A small camera drone needs a roof over its circuit boards. It also holds down two upright camera plates and carries an action camera and an aerial.

- Datum: craft centre, nose toward -y.
- It rests on four posts with M2 threads at (±9, -21) and (±10, 24.5).
- The camera plates are 2 mm thick, centred on x = ±8. Their tabs run from y = -28.2 to -25.2 and stand 1.3 mm high; ahead of y = -30.3 each plate rises past the roof's front edge.
- M2 holes are wanted on a 20 mm square about the centre; the front pair holds the action camera's mount, which presses down with 2.2 N.
- An aerial lead rises near (0, 19). It is already plugged in when the roof goes on.
- The boards below need air.
- Yearly need: 3,000.

The loads are a few newtons, so 1.5 mm of 7075-T6 is enough, milled in one set-up from above and anodised. The plate is 57 mm long and stops at y = -30, 0.3 mm short of the camera plates' raised fronts.

Because the aerial lead is connected first, a closed hole would mean threading it. The rear edge is therefore open in a notch 14 mm wide that narrows forward, and the roof simply drops past the lead.

The two mortises are 0.2 mm larger than the tabs each way, with round reliefs in their corners. The tabs end 0.2 mm below the upper face, so nothing sits proud under the parts screwed on top. Three slots, 9 x 2.6 mm, let air through over the boards, though the action camera's mount covers nearly half of each. The sides are waisted between the post areas, which saves mass, and there is a 7 mm round hole near the centre.

The part in build123d (millimetres):

```python
"""Top plate."""

from build123d import *

M2_CLEAR = 2.2
TOP_T = 1.5
SIDE_T = 2
EDGE_BREAK = 0.4
SIDES = (1, -1)
FRONT_POSTS = [(s * 9, -21) for s in SIDES]
REAR_POSTS = [(s * 10, 24.5) for s in SIDES]
POSTS = FRONT_POSTS + REAR_POSTS
STACK_PITCH, SMALL_PITCH = 25.5, 20  # the 25.5 x 25.5 and 20 x 20 M2 board patterns
STACK, SMALL_STACK = ([(sx * pitch / 2, sy * pitch / 2) for sy in (-1, 1) for sx in SIDES] for pitch in (STACK_PITCH, SMALL_PITCH))
TOP_HALF = [(4.4, -22.5, 1.5), (4.6, -30, 1), (11.2, -30, 1.5), (13.2, -8.5, 3), (7.3, -2.5, 3), (7.3, 1.5, 3), (13.3, 8.5, 3),
            (11.6, 20, 5), (13.8, 27.4, 2.8), (7, 27.4, 2.5), (7, 21, 3), (4.2, 10, 0.8)]
TOP_TONGUE = (0, 13, 4)
TOP_HOLE_D, TOP_HOLE_Y = 7, 3
VENT_L, VENT_W, VENT_Y, VENT_PITCH = 9, 2.6, -9.3, 5
CAMERA_W = 14
HEAD_TAB = (-28.2, -25.2)
TAB_PLAY = 0.2
RELIEF_D = 1.2


def mirrored(half):
    return [(-x, *rest) for x, *rest in reversed(half)]


def rounded(corners):
    """A face from corners (x, y, radius)."""
    with BuildSketch(mode=Mode.PRIVATE) as sketch:
        with BuildLine():
            FilletPolyline(*[c[:2] for c in corners], radius=[c[2] for c in corners], close=True)
        make_face()
    face = sketch.face()
    return face if face.normal_at().Z > 0 else -face


def tab_slot(tab):
    """The mortise for a side plate's tab, with round reliefs in its corners."""
    width, length = SIDE_T + TAB_PLAY, tab[1] - tab[0] + TAB_PLAY
    with BuildSketch(mode=Mode.PRIVATE) as slot:
        with Locations(*[(s * (CAMERA_W + SIDE_T) / 2, sum(tab) / 2) for s in SIDES]):
            Rectangle(width, length)
            with GridLocations(width - RELIEF_D * 0.7, length - RELIEF_D * 0.7, 2, 2):
                Circle(RELIEF_D / 2)
    return slot.sketch


with BuildPart() as plate:
    with BuildSketch():
        add(rounded([*TOP_HALF, TOP_TONGUE, *mirrored(TOP_HALF)]))
        with Locations((0, TOP_HOLE_Y)):
            Circle(TOP_HOLE_D / 2, mode=Mode.SUBTRACT)
    extrude(amount=TOP_T)
    chamfer(plate.edges().group_by(Axis.Z)[-1], EDGE_BREAK)
    with BuildSketch():
        add(tab_slot(HEAD_TAB))
        with Locations(*POSTS, *SMALL_STACK):
            Circle(M2_CLEAR / 2)
        with Locations(*[(k * VENT_PITCH, VENT_Y) for k in (-1, 0, 1)]):
            SlotOverall(VENT_L, VENT_W, rotation=90)
    extrude(amount=TOP_T, mode=Mode.SUBTRACT)

result = plate.part
```
